This jaw swings a gripper finger through 90 degrees. Datum: the pivot axis, jaw upright, x outward from the gripper's middle, z up.

1. Pivot: 3 mm hardened pin, between anodised cheeks 5.475 mm apart whose tops are at z = 3.75.
2. Drive: a roller, 3 mm in diameter and 2.1 mm long, on a 2 × 5 mm pin at x = −3.7, z = −4.2. A 2 mm plate reaches it from the inboard side.
3. The cover's window is 6.3 mm wide and runs outward from x = −3.5, and the cover's top is at z = 7.75. The jaw should keep the window nearly shut while it swings.
4. A ledge at z = −4.1, from x = 1.4 to 2.9, must stop the jaw 15 degrees past open, and not earlier.
5. The customer's finger is held by M2 screws and located sideways. Tip no higher than z = 25.
6. Static load: 30 N along z, 0.8 N m about each axis.
7. Quantity: 10,000 a year.

Outline, fork, channels and finger holes would take many cuts in a piece this small. At 10,000 a year I mould it in 420 stainless steel, harden it, and grind what runs: the flanks and the pivot bore.

The flanks are 5.42 mm apart, which leaves 0.055 mm in the cheeks, and they share the side moments with the pin. The neck is 4 mm across: 800 / (5.42 × 4² / 6) = 55 MPa under 0.8 N m.

The finger block is 13.8 mm long and 8.5 mm deep, with its tip at 22.55 mm. A channel 6.5 mm wide and 0.5 mm deep in each face locates the finger, and two 2.2 mm holes 8 mm apart take the screws.

The heel's fork is 2.4 mm wide for roller and plate. A round sector of 7 mm radius fills the cover's window during the swing, but for the fork: past 55 degrees of opening this shows as a gap 2.4 mm wide, 4.1 mm long at 90 degrees, with roller and plate in part of it. Chips can fall in there, so keep them off the open gripper. The back is cut at 15° so that it lies flat on the ledge. A cored slot through the hub evens the walls for sintering.

The model, in CadQuery:

```python
"""Jaw. The right jaw; turned half round, the left. It is drawn finished, with stock = 0; for the moulded blank, stock is what the flanks and pin holes keep, to be ground or reamed off."""

import math
import cadquery as cq

EDGE = 0.2
ENTRY = 0.3  # lead-in of the pivot bore
DRAFT = 0.5
GAP = 5.5  # between the cheeks
PIVOT_Z = 38.25
PIVOT_D = 3
PIVOT_PLAY = 0.03
PIN_PRESS = 0.01
HEIGHT = 60.8
BLOCK_L, BLOCK_W, BLOCK_EDGE, JAW_W = 13.8, 5, 0.2, 4
BLOCK_T, CHANNEL_W = 8.5, 6.5
JAW_TIP = HEIGHT - PIVOT_Z
BLOCK_Z = JAW_TIP - BLOCK_L
NECK_FILLET, FLARE_R, SECTOR_R = 1.4, 3, 7
SHOULDER_LOW, SHOULDER_HIGH, SHOULDER_R = 4.5, 5.7, 1.5
HUB_R, BACK_X = 3.2, 3.7
STOP_ANGLE, STOP_REACH = 15, 4.1
SIDE_PLAY = 0.08  # the anodising takes 0.025 of it
JAW_T = GAP - SIDE_PLAY
FINGER_HOLE_D, FINGER_PITCH, FINGER_EDGE = 2.2, 8, 0.15  # for M2 screws
FORK_W, FORK_TOP, FORK_END, FORK_R = 2.4, 0.6, 1, 2.1
CORE_R, CORE_W, CORE_FROM, CORE_SWEEP = 4.4, 2.6, 100, 40  # cored out to even the walls
HEEL_X = 3.7
HEEL_Z = 4.2
LUG_R = 1.9
DRIVE_PIN_D = 2


def tan(degrees):
    return math.tan(math.radians(degrees))


def polar(radius, degrees):
    return cq.Vector(radius * math.cos(math.radians(degrees)), radius * math.sin(math.radians(degrees)))


def tangent(point, step, way):
    """The normal of a line that touches a circle about the pivot and a smaller one about a point."""
    angle = math.atan2(point.y, point.x) + way * math.acos(step / point.Length)
    return cq.Vector(math.cos(angle), math.sin(angle))


def jaw_profile():
    """The right jaw seen from the front: neck, outer shoulder, stop face, hub, heel, and the sector that fills the cap's window."""
    half = JAW_W / 2
    heel = cq.Vector(-HEEL_X, -HEEL_Z)
    under, over = tangent(heel, HUB_R - LUG_R, 1), tangent(heel, SECTOR_R - LUG_R, -1)
    flare = cq.Vector(-half - FLARE_R, math.sqrt((SECTOR_R + FLARE_R) ** 2 - (half + FLARE_R) ** 2))
    rim = flare.normalized() * SECTOR_R
    stop_x = STOP_REACH / math.cos(math.radians(STOP_ANGLE))
    knee = cq.Vector(BACK_X, (stop_x - BACK_X) / tan(STOP_ANGLE))
    back = tangent(knee, HUB_R, -1) * HUB_R
    lug_start, lug_end = heel + under * LUG_R, heel + over * LUG_R
    sector_start = over * SECTOR_R
    return (
        cq.Workplane("XZ", origin=(0, BLOCK_T, 0))
        .moveTo(-half, flare.y)
        .lineTo(-half, JAW_TIP)
        .lineTo(half, JAW_TIP)
        .lineTo(half, SHOULDER_HIGH)
        .lineTo(stop_x - SHOULDER_LOW * tan(STOP_ANGLE), SHOULDER_LOW)
        .lineTo(knee.x, knee.y)
        .lineTo(back.x, back.y)
        .radiusArc(under * HUB_R, HUB_R)
        .lineTo(lug_start.x, lug_start.y)
        .radiusArc(lug_end, LUG_R)
        .lineTo(sector_start.x, sector_start.y)
        .radiusArc(rim, SECTOR_R)
        .radiusArc((-half, flare.y), -FLARE_R)
        .close()
        .extrude(2 * BLOCK_T)
        .edges("|Y")
        .filter(lambda e: e.Center().x > 0 and 0 < e.Center().z < BLOCK_Z)
        .fillet(SHOULDER_R)
    )


def jaw_flanks(thickness):
    """The jaw seen from the side: hub, the fillets under the block, and the block with its broken edges."""
    y, wide = thickness / 2, BLOCK_T / 2
    return (
        cq.Workplane("YZ")
        .moveTo(0, -SECTOR_R)
        .lineTo(y, -SECTOR_R)
        .lineTo(y, BLOCK_Z - NECK_FILLET)
        .tangentArcPoint((wide - BLOCK_EDGE, BLOCK_Z), relative=False)
        .lineTo(wide, BLOCK_Z + BLOCK_EDGE)
        .lineTo(wide, JAW_TIP - BLOCK_EDGE)
        .lineTo(wide - BLOCK_EDGE, JAW_TIP)
        .lineTo(0, JAW_TIP)
        .mirrorY()
        .extrude(2 * SECTOR_R, both=True)
    )


def jaw_fork():
    """The room in the heel for the roller and the guide, drafted toward the inboard side."""
    reach = SECTOR_R + 1
    outer = FORK_W / 2 + (reach - HEEL_X) * tan(DRAFT)
    inner = FORK_W / 2 - (FORK_END + HEEL_X) * tan(DRAFT)
    hub = (
        cq.Workplane("XY")
        .box(2 * reach, 2 * GAP, 2 * reach, centered=(False, True, False))
        .edges("|Y")
        .fillet(FORK_R)
        .translate((-FORK_R, 0, -FORK_R))
    )
    return (
        cq.Workplane("XY", origin=(0, 0, -reach))
        .polyline([(-reach, -outer), (FORK_END, -inner), (FORK_END, inner), (-reach, outer)])
        .close()
        .extrude(reach + FORK_TOP)
        .cut(hub)
    )


def pin_hole(d, length, edge, stock=0):
    """The room of a hole along y, about its middle, with a lead-in at both mouths. stock is left in it and on both faces."""
    r, end = d / 2 - stock, length / 2 + stock
    lead = edge + 2 * stock
    return (
        cq.Workplane("XY")
        .polyline([
            (0, -end - 1), (r + lead, -end - 1), (r + lead, -end), (r, lead - end),
            (r, end - lead), (r + lead, end), (r + lead, end + 1), (0, end + 1),
        ])
        .close()
        .revolve(360, (0, 0), (0, 1))
    )


def core_slot():
    """The cored slot through the hub, curved about the pivot."""
    r, start, end = CORE_W / 2, CORE_FROM, CORE_FROM + CORE_SWEEP
    middle = (start + end) / 2
    first = polar(CORE_R + r, start)
    return (
        cq.Workplane("XZ")
        .moveTo(first.x, first.y)
        .threePointArc(polar(CORE_R + r, middle), polar(CORE_R + r, end))
        .threePointArc(polar(CORE_R, end) + polar(r, end + 90), polar(CORE_R - r, end))
        .threePointArc(polar(CORE_R - r, middle), polar(CORE_R - r, start))
        .threePointArc(polar(CORE_R, start) + polar(r, start - 90), first)
        .close()
        .extrude(BLOCK_T, both=True)
    )


stock = 0

pivot = pin_hole(PIVOT_D + PIVOT_PLAY, JAW_T, ENTRY, stock)
drive = pin_hole(DRIVE_PIN_D - PIN_PRESS, JAW_T, EDGE, stock).translate((-HEEL_X, 0, -HEEL_Z))

# Mounting block, with a channel in each face to locate the finger
block = (
    cq.Workplane("XY", origin=(0, 0, BLOCK_Z))
    .rarray(1, (BLOCK_T + CHANNEL_W) / 2, 1, 2)
    .rect(BLOCK_W, (BLOCK_T - CHANNEL_W) / 2)
    .extrude(BLOCK_L)
)
jaw = jaw_profile().union(block).intersect(jaw_flanks(JAW_T + 2 * stock))

# Finger screws
for s in (1, -1):
    face = cq.Plane(origin=(s * JAW_W / 2, 0, BLOCK_Z + BLOCK_L / 2), xDir=(0, 0, 1), normal=(s, 0, 0))
    jaw = (
        jaw.copyWorkplane(cq.Workplane(face))
        .rarray(FINGER_PITCH, 1, 2, 1)
        .cskHole(FINGER_HOLE_D, FINGER_HOLE_D + 2 * FINGER_EDGE, 90)
    )

# Heel
jaw = jaw.cut(jaw_fork()).cut(core_slot()).cut(pivot).cut(drive)

result = jaw
```
